At the rear left corner of a rack chassis, a gap lies between the outer side sheet and a switch bay. Room air would leak through it into the space the fans draw from. Please close it, and carry a small indicator board there.

x is from the side sheet's inner face, y inward from the rear face, z from the chassis's underside.

- Gap: 10.9 mm wide, from z = 62 to 262.8.
- Board: 1.6 mm thick, the face towards the side sheet at x = 6; M3 screws at y = 38, z = 220 and 202.
- On it, facing the rear: a button 4.2 mm square at x = 3.6, z = 220, which stands out 1.5 mm, and lamps 2 mm high and 3 mm wide at x = 4.2, z = 210 and 203.7.

The side sheet must stay flush outside. 4,000 a year.

One bend does both jobs. The narrow leg, 10.5 mm wide, closes the gap with 0.4 mm to spare at the switch bay. The other leg lies along the side sheet and reaches 48 mm in, far enough to carry the board's screws at y = 38. The strip runs from z = 63 to 260. That leaves 1 mm open below it and 2.8 mm above, about 41 mm² or 2% of the gap. The 0.4 mm slit beside the switch bay leaves about twice as much, so I accept both.

Button and lamps sit close to the side sheet, so their openings run into the bend. I cut them as notches right through the corner, 6 mm wide: 4.6 mm high for the button and 2.4 mm for each lamp, 0.2 mm clear above and below.

Two 4.2 mm holes take clinched standoffs, 6 mm long, which bring the board to x = 6. Four 3 mm countersunk rivets hold the strip and stay flush outside.

At 4,000 a year, 1.2 mm galvanised sheet from the turret punch and brake needs no tool of its own.

The part in CadQuery (millimetres):

```python
"""Indicator strip.

x is from the chassis's middle: the side sheet's inner face lies at x = -221.3. y and z are the brief's.
"""

import cadquery as cq

WIDTH = 445
T = 1.2
SIDE = WIDTH / 2 - T
STANDOFF = 6
SWITCH_X = -209
SWITCH_Z = 63
BUTTON_Z, LAMP_DROP, INDICATOR_HOLES = (220, 250), (10, 16.3), [(-38, 0), (-38, -18)]
BIG = 3

STRIP_RIVETS = [(12, z) for z in (86, 126, 166, 240)]
STRIP_STANDOFFS = [(-x, BUTTON_Z[0] + y) for x, y in INDICATOR_HOLES]


def holes(places, d, depth=T):
    """Drills for the side wall, at (y, z) places."""
    return (
        cq.Workplane("YZ", origin=(-SIDE, 0, 0))
        .pushPoints(places)
        .circle(d / 2)
        .extrude(depth)
    )


# Folded sheet, inside radius T
strip = (
    cq.Workplane("XY", origin=(0, 0, SWITCH_Z))
    .polyline([
        (-SIDE, 48),
        (-SIDE, 0),
        (SWITCH_X - 1.8, 0),
        (SWITCH_X - 1.8, T),
        (T - SIDE, T),
        (T - SIDE, 48),
    ])
    .close()
    .extrude(260 - SWITCH_Z)
)
strip = (
    strip.edges("|Z")
    .edges(cq.selectors.NearestToPointSelector((T - SIDE, T, (SWITCH_Z + 260) / 2)))
    .fillet(T)
)
strip = strip.edges("|Z and <X and <Y").fillet(2 * T)

# Windows for the button and the lamps
for drop, h in zip((0, *LAMP_DROP), (4.6, 2.4, 2.4)):
    window = cq.Workplane("XY").box(STANDOFF, 3 * T, h, centered=(False, False, True))
    strip = strip.cut(window.translate((-SIDE, 0, BUTTON_Z[0] - drop)))

strip = strip.cut(holes(STRIP_STANDOFFS, 4.2))
strip = strip.cut(holes(STRIP_RIVETS, BIG + 0.2))

result = strip
```
